- Job: shield a robot's cables from a hollow motor shaft that spins round them at 3,000 r/min.
- Datum: the shoulder of a plastic bush in the reducer's output. A second bush, in the motor's rear cap, has its shoulder 201 mm away. Each bush takes 4 mm of the end in a 25.1 mm seat.
- From 4 to 17 mm the tube sits in the output's 25 mm bore and must turn with it.
- The motor shaft's bore is 27 mm. A lip seal in its mouth runs on the tube and keeps grease out of the motor.
- 179 mm² of cables pass through and twist; they should fill less than half of the bore.
- 600 a year.

Between the cables and a 27 mm spinning bore there is room only for a thin wall. I saw the piece from 25 x 1 mm stainless tube and grind 0.1 mm off the diameter. At 24.9 mm it clears the shaft by 1.05 mm all round and leaves a thin gap for adhesive in the 25 mm output bore. The 23 mm inside has 415 mm², so the cables fill 43%.

The seal rubs at π x 0.0249 x 50 = 3.9 m/s, which would wear bare 304, so the outside is hard-chromed and polished. The length is 200.7 mm, leaving 0.3 mm of end play between the bush shoulders. Both outer edges have a 0.5 mm chamfer to enter the bushes and the seal. The bushes cover the ends, so the cables never touch a cut edge.

The model, in build123d:

```python
"""Large cable tube."""

from types import SimpleNamespace as Sizes
from build123d import *

LEAD_IN = 0.5
DOWN = (Align.CENTER, Align.CENTER, Align.MAX)
LARGE = Sizes(flange=138, thick=16, circle=124, count=12, screw=5, sunk=5.5, pilot=112, pilot_l=4, body=112, body_l=49.5, mouth=79, teeth=81, cam=59, cam_bore=35, wave_l=14, cup_l=35,
              out=88, out_z=55, out_circle=66, out_count=6, out_screw=8, out_thread=15, bore=25, bush=34, dowel=(6, 62, 0), out_dowel=(6, 33, 150),
              adapter=100, adapter_l=12, adapter_circle=94, notch=(22, 54.5, 64))
MIDDLE = Sizes(flange=107, thick=14, circle=97, count=12, screw=4, sunk=4.5, pilot=86, pilot_l=4, body=86, body_l=41.5, mouth=61, teeth=63, cam=45, cam_bore=28, wave_l=12, cup_l=30,
               out=66, out_z=47, out_circle=50, out_count=6, out_screw=6, out_thread=11, bore=20, bush=26, dowel=(4, 48.5, 0), out_dowel=(6, 25, 330),
               adapter=78, adapter_l=10, adapter_circle=72, notch=None)
MOTOR_750 = Sizes(frame=80, corner=104, pilot=70, pilot_l=3, circle=90, screw=5, count=4, thick=8, stator=76, brake=32, encoder=30, cap=54, rotor=52, gear=LARGE,
                  shaft=38, shoulder=LARGE.pilot_l + LARGE.adapter_l, shaft_l=37, bore=27, seal=(32, 4), key=4, key_l=12, key_high=1.5, plug=9, plug_ahead=16)
BUSH_LAP = 1
for unit in (LARGE, MIDDLE):
    unit.cable_hole = unit.bush - 2 * BUSH_LAP
C = LEAD_IN
TUBE_WALL, TUBE_GROUND = 1, 0.1  # ground off the diameter
BUSH = Sizes(long=8, mouth=3, tight=0.08, play=0.2, end_play=0.3)


def motor_back(unit, motor):
    return unit.pilot_l + unit.adapter_l + motor.stator + motor.brake + motor.encoder


def tube_length(unit, motor):
    return unit.out_z + motor_back(unit, motor) - BUSH.long - BUSH.end_play


unit = LARGE
motor = MOTOR_750

with BuildPart() as tube:
    Cylinder((unit.bore - TUBE_GROUND) / 2, tube_length(unit, motor), align=DOWN)
    chamfer(tube.edges().filter_by(GeomType.CIRCLE), C)
    Hole(unit.bore / 2 - TUBE_WALL)

result = tube.part
```
